The forks of a pallet truck are levelled at their tips by changing the length of a push rod in each fork. This part joins the rod to its end fitting and sets that length.

1. The end fitting has an M20 x 1.5 left-hand thread, 26 mm deep. The rod has an M20 x 1.5 right-hand thread, 30 mm deep. Their faces stand 44 mm apart at the nominal setting.
2. A lock nut 10 mm thick sits against each face.
3. The rod carries 34 kN in compression.
4. The tip moves about 4 mm for each millimetre of rod length. It must be set within 3 mm, with rod and fitting in place, by a spanner from below.
5. Indoor use with some damp. 300 a year.

With threads of opposite hand, turning one piece changes the length while both neighbours stay pinned. A turn moves 2 x 1.5 = 3 mm, so one flat of a hexagon is 0.5 mm of rod and about 2 mm at the tip. That meets the setting without a scale.

I start from hexagon bar, 24 mm across flats, and turn both ends down; the spanner flats then need no milling. The piece is 88 mm long: 38 mm at each end and a hexagon of 12 mm. With 22 mm screwed in and a 10 mm nut, 6 mm stays free on each side of the hexagon, for backing off the nuts and for adjustment.

A relief 3 mm wide and Ø17.6 lets the thread run out beside the hexagon. It is the weakest section: 34,000 N / 243 mm² = 140 MPa, less than half of what normalised C45 yields at. Zinc plating keeps the threads free.

The model, in FreeCAD:

```python
"""Rod adjuster. Left-hand in the clevis, right-hand in the rod. It is turned from below with the forks raised: one flat moves the tip by 2 mm."""

import math
import FreeCAD as App
import Part
from FreeCAD import Vector

ROD_THREAD = 20
ROD_PITCH = 1.5
ADJUSTER_END = 38
ADJUSTER_HEX = (24, 12)
ADJUSTER_RELIEF = (17.6, 3)
ADJUSTER_L = 2 * ADJUSTER_END + ADJUSTER_HEX[1]


def polar(radius, degrees, about=(0, 0)):
    return (about[0] + radius * math.cos(math.radians(degrees)), about[1] + radius * math.sin(math.radians(degrees)))


def circle_of(diameter, count, start=0, about=(0, 0)):
    return [polar(diameter / 2, start + 360 * k / count, about) for k in range(count)]


def hexagon(across, z0, z1):
    points = [Vector(x, y, z0) for x, y in circle_of(across / math.cos(math.pi / 6), 6)]
    return Part.Face(Part.makePolygon(points + points[:1])).extrude(Vector(0, 0, z1 - z0))


def turned(*profile):
    """Revolves a profile of (radius, z) about z."""
    points = [Vector(r, 0, z) for r, z in profile]
    return Part.Face(Part.makePolygon(points + points[:1])).revolve(Vector(0, 0, 0), Vector(0, 0, 1), 360)


def adjuster_profile():
    """From the end face to the hexagon: chamfer, thread, relief."""
    r, (neck, wide) = ROD_THREAD / 2, ADJUSTER_RELIEF
    return [(r - ROD_PITCH, 0), (r, ROD_PITCH), (r, ADJUSTER_END - wide), (neck / 2, ADJUSTER_END - wide), (neck / 2, ADJUSTER_END)]


end = adjuster_profile()
adjuster = turned((0, 0), *end, *[(r, ADJUSTER_L - z) for r, z in reversed(end)], (0, ADJUSTER_L))
adjuster = adjuster.fuse(hexagon(ADJUSTER_HEX[0], ADJUSTER_END, ADJUSTER_L - ADJUSTER_END)).removeSplitter()

result = adjuster
Part.show(result)
```
